Loose cables lie in a welding robot's aluminium elbow, round a long shaft that spins at up to 2,750 rpm. They must never touch it. Distances run forward from the front face of the shaft's rear bearing.

- Shaft: Ø28.5 to 10 mm, widening to Ø34 at 14 mm, then Ø34 up to the reducer.
- Rear wall: its Ø37 bearing bore runs on to 5 mm.
- Front: a ledge at 334 mm with a Ø62 opening; from there a Ø68 bore leads to the reducer's back at 336 mm.
- Shaft, bearing and reducer go in together from the front.
- The reducer must seat on the housing alone; the guard may not push on it or on the bearing.
- Assembled at 20 °C, running at up to 60 °C.
- Cables press on it only lightly.
- 400 a year are needed.

What's needed is a still tube, 334.5 mm long, located at both ends and clamped at neither. Printing it in PA12 makes tube, cone and flange in one piece, without tooling for 400 a year. It is built standing on its flange.

The tube is Ø41 outside with a 1.5 mm wall, so it clears the Ø34 shaft by 2 mm. At the rear it narrows to a Ø36.3 neck that stands in the wall's bore and still clears the thinner shaft by 1.75 mm. Being slimmer than the 62 mm opening, it goes in from the front together with the shaft.

A Ø67.3 flange, 1.5 mm thick, lies in the 2 mm gap between ledge and reducer. It is captive but has 0.5 mm of play, so the reducer seats on metal.

PA12 grows more than aluminium: about 0.000087 × 334 × 40 = 1.2 mm at 60 °C. The 1 mm left before the bearing and the 0.5 mm of play give 1.5 mm. That is too little for the tube as printed: prints scatter by about 0.3%, here 1 mm, and 1.2 + 1 = 2.2 mm. Hot, a long one would be 0.7 mm too long and push on bearing and reducer. So before it goes in, each tube is trimmed at the neck's end to 334.5 mm at most, and the lead there is filed on again; one that comes out 1 mm short still stands at least 2.5 mm deep in the wall's bore.

The flange also grows by 0.000087 × 67.3 × 40 = 0.23 mm across, and may be printed 0.3 mm too wide: 0.53 mm together. With only 0.3 mm of room it would jam, so flange and neck have 0.7 mm across and need no dressing. If both are printed 0.3 mm too small, the tube lies up to 0.5 mm off centre, still over 1 mm from the shaft. If it's also 1 mm short, its cone can lie 1 + 0.5 = 1.5 mm further forward, which brings it 0.75 mm nearer the shaft where that reaches Ø34: 2 − 0.75 − 0.5 = 0.75 mm is left, so it still doesn't touch.

The part in OpenSCAD (millimetres):

```openscad
// Shaft shield. z runs forward from the neck's end, which lies 1 mm in front of the bearing.

$fn = 96;

// Heights count from the back of the flange toward the output.
WAVE25_PILOT = 68;
WAVE25_BACK = 8;
B6805 = [25, 37, 7];
CASE_FLOOR = -48;
J4_SEAT_X = 303;
SHIELD_ROOM = 2;

SHAFT_D = 34;
SHIELD_BACK = CASE_FLOOR + B6805[2] + 1;
SHIELD_R = SHAFT_D / 2 + 2;
SHIELD_WALL = 1.5;
SHIELD_PLAY = 0.5;  // endwise, so that the reducer seats on the housing alone
SHIELD_GAP = 0.35;  // all round flange and neck, for the print's scatter and its growth when hot
// SHIELD_LENGTH is the most that a tube may have: longer prints are trimmed at the neck's end
SHIELD_FLANGE = SHIELD_ROOM - SHIELD_PLAY;
SHIELD_LENGTH = J4_SEAT_X - WAVE25_BACK - SHIELD_PLAY - SHIELD_BACK;

neck = B6805[1] / 2 - SHIELD_GAP;
outer = SHIELD_R + SHIELD_WALL;
rim = WAVE25_PILOT / 2 - SHIELD_GAP;
flange = SHIELD_LENGTH - SHIELD_FLANGE;
fillet_r = 3;  // between tube and flange

outside = [
    [neck - 1, 0], [neck, 1.5], [neck, 7], [outer, 12],
    for (a = [180:-5:90])
        [outer + fillet_r + fillet_r * cos(a), flange - fillet_r + fillet_r * sin(a)],
    [rim, flange], [rim, SHIELD_LENGTH]
];
inside = [[SHIELD_R, SHIELD_LENGTH], [SHIELD_R, 13], [16, 7], [16, 0]];

rotate_extrude()
    polygon(concat(outside, inside));
```
